Needed: the link between a laser scanner and the four rubber mounts that isolate it from a drone's rotors.

All positions from the middle of the scanner's base, x right, y forward.
- Scanner: flat base, M3 threads at (±24, ±18), screwed from below. Rated load 0.3 kg.
- Rubber mounts beneath: M3 threads at (±38, -18) and (±38, 14), screwed from above.
- A tilting camera hangs from the two front scanner threads on 5.5 mm hexagon posts. Allow 0.1 kg, with its weight 55 mm ahead of the origin.
- Hard contacts reach 100 m/s² in any direction.
- The scanner's base is 65 mm wide, so the heads of the mounts' screws must lie outside it.
- The piece is itself sprung mass in damp air, and wires pass nearby.
- 20 a year.

Eight holes in one plane call for a flat plate. I mill a lattice from 2 mm 7075-T6: 6 mm bars along the front, the back and both sides, with short arms out to the mounts and an 8.5 mm eye round each hole. It measures 84.5 x 44.5 mm.

The camera moves the load forward. The common centre lies 0.1 x 55 / 0.4 = 14 mm ahead, just over the front mounts, so these carry nearly everything. At 100 m/s² each takes 20 N, with a lever of 14.6 mm to the scanner's hole. The eye there has 8.5 - 3.2 = 5.3 mm of net width: 20 x 14.6 / (5.3 x 2² / 6) = 83 MPa, far below the alloy's yield of about 500 MPa.

The mounts' holes at x ±38 lie 5.5 mm outside the scanner's base, so their screws go in from above with the scanner in place. Inside corners are rounded to 1.6 mm, which suits a 3 mm cutter; a laser can leave fine cracks along this alloy's edges. All edges are deburred for the wires' sake, and the plate is then anodised against the damp.

The part in build123d (millimetres):

```python
"""Scanner bracket. The middle of the scanner is at x = y = 0; z = 0 is the plate's underside, so the scanner's base lies at z = 2.
SCANNER_Y and the places in DAMPERS count y from the drone's middle."""

import math
from functools import cache
from build123d import *

QUADRANTS = [(1, 1), (1, -1), (-1, -1), (-1, 1)]  # front right, rear right, rear left, front left
M3_CLEAR = 3.2  # plates
CORNER_R = 1.6  # inside corners of the plates
EYE_D = 8.5  # a plate round an M3 bolt
SCANNER_Y = 86
SCANNER_HOLES = (48, 36)
DAMPERS = [(38, 68), (38, 100)]
BRACKET_T, BRACKET_BAR = 2, 6


def four(x, y):
    return [(sx * x, sy * y) for sx, sy in QUADRANTS]


def both_sides(places):
    return [(side * x, y) for x, y in places for side in (1, -1)]


def link(a, b, width):
    """A strip with round ends from a to b, to be added to the open sketch."""
    return Pos((a[0] + b[0]) / 2, (a[1] + b[1]) / 2) * SlotCenterToCenter(math.dist(a, b), width, rotation=math.degrees(math.atan2(b[1] - a[1], b[0] - a[0])), mode=Mode.PRIVATE)


SCANNER_SCREWS = four(SCANNER_HOLES[0] / 2, SCANNER_HOLES[1] / 2)


def rounded(window, radius=CORNER_R):
    """A window with its corners as a cutter leaves them."""
    return offset(offset(window, -radius, mode=Mode.PRIVATE), radius, mode=Mode.PRIVATE)


def lattice(bars, width, holes, thickness):
    """A flat piece, alike on both sides: bars from hole to hole, and an eye round each hole. Holes: diameter, eye, places."""
    with BuildPart() as plate:
        with BuildSketch() as plan:
            for run in bars:
                add([link((side * a[0], a[1]), (side * b[0], b[1]), width) for a, b in zip(run, run[1:]) for side in (1, -1)])
            for _, eye, places in holes:
                with Locations(*places):
                    Circle(eye / 2)
        outline = plan.face().outer_wire()
        with BuildSketch():
            add(offset(offset(Face(outline), CORNER_R, mode=Mode.PRIVATE), -CORNER_R, mode=Mode.PRIVATE))
            add([rounded(Face(window)) for window in plan.face().inner_wires()], mode=Mode.SUBTRACT)
        extrude(amount=thickness)
        for diameter, _, places in holes:
            with Locations(*places):
                Hole(diameter / 2)
    return plate.part


@cache
def make_scanner_bracket():
    (front, rear), (back, ahead) = SCANNER_SCREWS[:2], [(x, y - SCANNER_Y) for x, y in DAMPERS]
    bars = [[back, (0, rear[1])], [rear, front], [ahead, front, (0, front[1])]]
    return lattice(bars, BRACKET_BAR, [(M3_CLEAR, EYE_D, [*SCANNER_SCREWS, *both_sides([back, ahead])])], BRACKET_T)


result = make_scanner_bracket()
```
